This rod drives the seal of an acid pump and trims its dose. It stays dry but meets acid vapour. Heights are from its lower end.

- Cylinder: bore 14.2 mm.
- Seal: a closed cap pushed on from below, 12.6 mm inside. Its mouth narrows to 11.9 between 10 and 11.9, then opens to 13.4 at 14. It must snap on, and its trapped air must escape upward.
- O-ring 10 x 1.5 mm inside the cap, centred at 3.2, squeezed 15 to 20%.
- Handle: female thread M12 x 1 from 119.5 to 138.7. The rod shifts 1.5 mm either way in it, turned by a tool from above.
- A key 7 x 1.9 mm comes down to 134.3 on the axis and must lock the rod every quarter turn.
- Load: 40 N, push or pull.
- 15 to 40 °C; 3,000 a year.

ETFE stands the vapour and is firm enough for a fine thread. I turn the rod from ground 14 mm bar, 137 mm long, which leaves 0.1 mm all round in the bore.

The foot is 12.5 mm in diameter with a chamfer. Above it a neck of 11.9 mm, from 10 to 14.3, takes the cap's mouth, which catches behind 0.3 mm of shoulder. The O-ring's groove is 10.1 mm across, so the 1.5 mm cord has 1.25 mm of room and is squeezed 17%.

A 2 mm hole runs up from the foot and meets a 1.5 mm cross hole at 12.5. That lies in the cap's flared mouth, so the air escapes there.

The top is threaded M12 x 1 behind a 2 mm relief. A cross slot, 9 x 2 mm and 4.5 deep, takes both tool and key. With the rod 1.5 mm high the key clears the slot's floor by 0.3 mm; 1.5 mm low it still enters 1.2 mm.

The groove's section, 77 mm², sees 0.5 MPa at 40 N.

The model, in CadQuery:

```python
"""Piston."""

import cadquery as cq

RELIEF = 2
WELL_Z = 30.5
SLEEVE_Z = 55
PISTON_D, SEAL_H, SEAL_FLOOR, SEAL_BEAD, SEAL_MOUTH = 14, 16, 2, 4, 11.9
LIP_Z = 5.2
LIP_BORE = 12.6
BLEED_D, BLEED_DEPTH, BLEED_CROSS, BLEED_Z = 2, 14.5, 1.5, 12.5  # the air's way out of the seal
GLAND_D = 10.1
GLAND_W = 1.9
ADJUSTER_M = 12
ADJUSTER_PITCH = 1
ADJUSTER_Z = 95
ADJUSTER_H = 19.5
CROSS_L = 9
CROSS_W = 2
CROSS_DEPTH = 4.5
PISTON_L = SLEEVE_Z + ADJUSTER_Z + ADJUSTER_H - WELL_Z - SEAL_FLOOR
GLAND = [LIP_Z - SEAL_FLOOR + side * GLAND_W / 2 for side in (-1, 1)]
PISTON_NECK = SEAL_H - SEAL_FLOOR - SEAL_BEAD, SEAL_H - SEAL_FLOOR + 0.3
PISTON_FOOT = [(SEAL_MOUTH - 0.4, 0), (LIP_BORE - 0.1, 0.9), (LIP_BORE - 0.1, GLAND[0]), *((GLAND_D, z) for z in GLAND), (LIP_BORE - 0.1, GLAND[1]),
               (LIP_BORE - 0.1, PISTON_NECK[0]), *((SEAL_MOUTH, z) for z in PISTON_NECK), (PISTON_D, PISTON_NECK[1])]
ADJUSTER_ROOT, ADJUSTER_RELIEF = ADJUSTER_M - 1.4 * ADJUSTER_PITCH, (PISTON_L - ADJUSTER_H, PISTON_L - ADJUSTER_H + RELIEF)
PISTON_HEAD = [(PISTON_D, ADJUSTER_RELIEF[0]), *((ADJUSTER_ROOT, z) for z in ADJUSTER_RELIEF), (ADJUSTER_M, ADJUSTER_RELIEF[1]),
               (ADJUSTER_M, PISTON_L - 0.7), (ADJUSTER_ROOT, PISTON_L)]


def spin(points):
    """Revolves a closed contour of (diameter, height) about Z."""
    return cq.Workplane("XZ").polyline([(d / 2, z) for d, z in points]).close().revolve(360, (0, 0, 0), (0, 1, 0))


def solid(points):
    """Closes a contour on its axis."""
    return [(0, points[0][1]), *points, (0, points[-1][1])]


# Its threaded top, turned by the cross slot, calibrates the dose
bleed = cq.Workplane("XY").circle(BLEED_D / 2).extrude(BLEED_DEPTH)  # lets the air out as the closed seal goes over the O-ring
bleed_cross = cq.Workplane("YZ", origin=(0, 0, BLEED_Z)).circle(BLEED_CROSS / 2).extrude(PISTON_D / 2, both=True)
slot = cq.Workplane("XY", origin=(0, 0, PISTON_L)).slot2D(CROSS_L, CROSS_W).extrude(-CROSS_DEPTH)
cross = slot.union(slot.rotate((0, 0, 0), (0, 0, 1), 90))

result = spin(solid(PISTON_FOOT + PISTON_HEAD)).cut(bleed).cut(bleed_cross).cut(cross)
```
